Two bristle strips and two rubber blades, alternating around a robot vacuum cleaner's main roller, need a core that carries them at 1,200 rpm. Each has a T-shaped foot, 3 mm wide and 1.4 mm thick, whose back lies 4.9 mm from the axis, on a neck 1.8 mm wide that must be held out to 9.5 mm; caps 14.8 mm across close both ends, 142 mm apart, each with a 6.08 mm square spigot 7 mm long that is pressed in, one to drive the core and one to carry its idle end, and a 4 mm steel shaft runs right through. A jam loads it with 0.15 N m, and hair, grit and damp dust are normal; 100,000 a year.

The four feet and the shaft keep one section from end to end, so the core is an extruded ABS profile sawn to 142 mm. A moulded core of this length would need long, thin core pins for the slots.

The profile is a square tube with four arms, each holding a T-slot. The slots have 0.1 mm of play around the feet, so strips and blades slide in from the end and can be replaced. The caps are wide enough to cover the feet and keep them in.

The square bore is 6 mm. The spigots press into it with 0.08 mm, and the square carries the 0.15 N m without a key. It also leaves the 4 mm shaft free between the caps.

There are 1.8 mm of wall between bore and slot and 1.3 mm beside each foot. The lips over the feet are 3.1 mm deep, to hold the strips upright when the floor bends them.

CAD program (CadQuery, mm):

```python
"""Roller core."""

import cadquery as cq

CORE_HALF = 71
CORE_R = 9.5
CORE_SQUARE = 6
SLOT_ROOT = 4.8
SLOT_WIDE = 2
SLOT_FOOT = (1.6, 3.2)


def tee(play=0.0):
    """The outline of a slot in the roller's core, or of the foot that slides into it."""
    (deep, wide), neck = SLOT_FOOT, SLOT_WIDE / 2 - play
    half = [(SLOT_ROOT + play, wide / 2 - play), (SLOT_ROOT + deep - play, wide / 2 - play), (SLOT_ROOT + deep - play, neck), (CORE_R, neck)]
    return [(x, -y) for x, y in half] + half[::-1]


def roller_core():
    """A square tube with four T-slots, for two bristle strips and two blades."""
    length = 2 * CORE_HALF
    arm = SLOT_FOOT[1] + 2.6
    body = (
        cq.Workplane("XY")
        .box(2 * SLOT_ROOT, 2 * SLOT_ROOT, length)
        .union(cq.Workplane("XY").box(2 * CORE_R, arm, length))
        .union(cq.Workplane("XY").box(arm, 2 * CORE_R, length))
    )
    slot = cq.Workplane("XY", origin=(0, 0, -CORE_HALF)).polyline(tee()).close().extrude(length)
    for angle in (0, 90, 180, 270):
        body = body.cut(slot.rotate((0, 0, 0), (0, 0, 1), angle))
    return body.cut(cq.Workplane("XY").box(CORE_SQUARE, CORE_SQUARE, length))


result = roller_core()
```
